A rover's rear suspension arm consists of two side plates, 72 mm apart. Design the outer one. Datum: the body pivot, x along the arm, y up.

- Pivot: the plate passes over a 27 mm thread onto the shaft's shoulder, under a 56 mm ring nut. 10 mm is left for it.
- Bogie pin: 10 mm, at (250.2, 0). It brings up to 1.5 kN, and keeps 0.4 mm of end float if the plate fills its 10 mm.
- Spacers between the plates, 10 mm with M4 screws: (80.1, -12), (140.1, -9), (195.2, -7).
- Cross pin, 12 mm with an M6 screw: (12.5, -120.2). The other arm stops against it.
- A round housing of 56 mm must come to rest on the plate 42 mm from the cross pin's centre.
- Transport pin, 8 mm: (-15.6, -59.3).
- Needed: two a year.

All the holes lie in one plane, so this is a flat plate. 6061 of 12 mm is cut by laser, then faced to 10 mm, bored and drilled in one set-up. Facing matters because the thickness decides the bogie pin's float.

The arm tapers from a 28 mm radius at the pivot to 16 mm at the bogie pin. Three windows turn it into a ladder with 8 mm chords, and its rungs stand where the spacers are screwed on. In the middle bay the pin's 1.5 kN gives about 60 MPa along the chords and 170 MPa from their own bending, together some 230 MPa against a yield near 275.

A cranked horn runs down to the cross pin. Its end has a 14 mm radius, which meets the 56 mm housing at the 42 mm asked. The transport hole is reamed to 8.2 mm, so that the pin goes in by hand. The main bore is 27.05 mm, to pass over the thread.

CAD program (CadQuery, mm):

```python
"""Rear outer plate."""

from math import acos, atan2, cos, degrees, hypot, radians, sin, tan
import cadquery as cq


def polar(r, angle, about=(0, 0)):
    return (about[0] + r * cos(radians(angle)), about[1] + r * sin(radians(angle)))


CLEARANCE = {3: 3.4, 4: 4.5, 5: 5.5, 6: 6.6}
LEAD = 0.5  # lead-in chamfer
PLAY = 0.1

WHEEL_D = 300
GROUSERS = 12
RIDGE_R = 2.5
STRIP_T = 2.5
RIDGE_CENTRE = WHEEL_D / 2 - RIDGE_R - STRIP_T
AXLE_Z = RIDGE_CENTRE * cos(radians(180 / GROUSERS)) + RIDGE_R + STRIP_T  # it stands on two grousers
FRONT_Y, REAR_Y, PIVOT_Z = -720, 800, 395
LEG_SLOPE, STRUT_SLOPE = 14, 28
LOCK = 30
PIN_D = 10


def bogie(span):
    """For an end axle that far from the middle one: the pivot (out from the middle, height)."""
    out = span * tan(radians(LEG_SLOPE)) / (tan(radians(LEG_SLOPE)) + tan(radians(STRUT_SLOPE)))
    lock = (out, AXLE_Z + out * tan(radians(STRUT_SLOPE)))
    return polar(LOCK, 180 - LEG_SLOPE, lock)


FRONT_PIVOT = bogie(-FRONT_Y)
REAR_PIVOT = bogie(REAR_Y)
REAR_ARM = hypot(REAR_PIVOT[0], PIVOT_Z - REAR_PIVOT[1])
FRONT_DROOP, REAR_DROOP = (degrees(atan2(PIVOT_Z - z, y)) for y, z in (FRONT_PIVOT, REAR_PIVOT))
PLATE_T = 10
BOSS_R = 28
TIP_R = 16
CHORD = 8
RUNG = 12
RUNGS = [(0.32, -12), (0.56, -9), (0.78, -7)]  # share of the arm's length, height of the spacer
HORN_KNEE = (-52, -72)
HORN_TIP = (-40, -114)
HORN_R = 14
TRANSPORT, TRANSPORT_PIN = (58, -20), 8  # place on the other arm, along it and up, and diameter: the pin locks the two arms together
TRANSPORT_D = TRANSPORT_PIN + 2 * PLAY


def bearing_of(a, b):
    return degrees(atan2(b[1] - a[1], b[0] - a[0]))


SHAFT_END_D = 27
HORN_PIN_AT, HORN_KNEE_AT = (polar(hypot(*p), degrees(atan2(p[1], p[0])) + REAR_DROOP) for p in (HORN_TIP, HORN_KNEE))
HORN_TRANSPORT = polar(hypot(*TRANSPORT), 180 - bearing_of((0, 0), TRANSPORT) + FRONT_DROOP + REAR_DROOP)


def wrap(*circles):
    """A plate in the outline of a belt drawn round circles (x, y, radius), listed against the clock."""
    normals = []
    for a, b in zip(circles, circles[1:] + circles[:1]):
        normals.append(bearing_of(a, b) - degrees(acos((a[2] - b[2]) / hypot(b[0] - a[0], b[1] - a[1]))))
    belt = cq.Workplane("XY").moveTo(*polar(circles[0][2], normals[-1], circles[0]))
    for k, c in enumerate(circles):
        start, sweep = normals[k - 1], (normals[k] - normals[k - 1]) % 360
        if k:
            belt = belt.lineTo(*polar(c[2], start, c))
        belt = belt.threePointArc(polar(c[2], start + sweep / 2, c), polar(c[2], start + sweep, c))
    return belt.close().extrude(PLATE_T)


def window(points, margin, radius):
    """The opening that stays between bars along the sides of a convex polygon, with round corners."""
    return (
        cq.Workplane("XY")
        .polyline(points)
        .close()
        .offset2D(-margin, "intersection")
        .extrude(PLATE_T)
        .edges("|Z")
        .fillet(radius)
    )


def arm(length):
    """A ladder truss from the boss to the bogie pivot, with a horn."""
    knee = (RUNGS[-1][0] * length, 10 - BOSS_R, 10)
    top = lambda x: BOSS_R + (TIP_R - BOSS_R) * x / length - CHORD
    bays = [BOSS_R - 1, *(share * length for share, _ in RUNGS)]
    body = (
        wrap((0, 0, BOSS_R), knee, (length, 0, TIP_R))
        .union(wrap((0, 0, BOSS_R - 6), (*HORN_KNEE_AT, HORN_R - 1)))
        .union(wrap((*HORN_KNEE_AT, HORN_R - 1), (*HORN_PIN_AT, HORN_R)))
    )
    for start, end in zip(bays, bays[1:]):
        x0, x1 = start + RUNG / 2, end - RUNG / 2
        body = body.cut(window([(x0 - 1, CHORD - BOSS_R - 1), (x1 + 1, CHORD - BOSS_R - 1), (x1 + 1, top(x1) + 1), (x0 - 1, top(x0) + 1)], 1, 5))
    return body


OUTER_BORE = SHAFT_END_D + 0.05  # passes over the thread

result = (
    arm(REAR_ARM)
    .faces(">Z")
    .workplane(origin=(0, 0, PLATE_T))
    .cskHole(OUTER_BORE, OUTER_BORE + 2 * LEAD, 90)
    .pushPoints([(REAR_ARM, 0)])
    .hole(PIN_D)
    .pushPoints([(share * REAR_ARM, y) for share, y in RUNGS])
    .hole(CLEARANCE[4])
    .pushPoints([HORN_PIN_AT])
    .hole(CLEARANCE[6])
    .pushPoints([HORN_TRANSPORT])
    .hole(TRANSPORT_D)
)
```
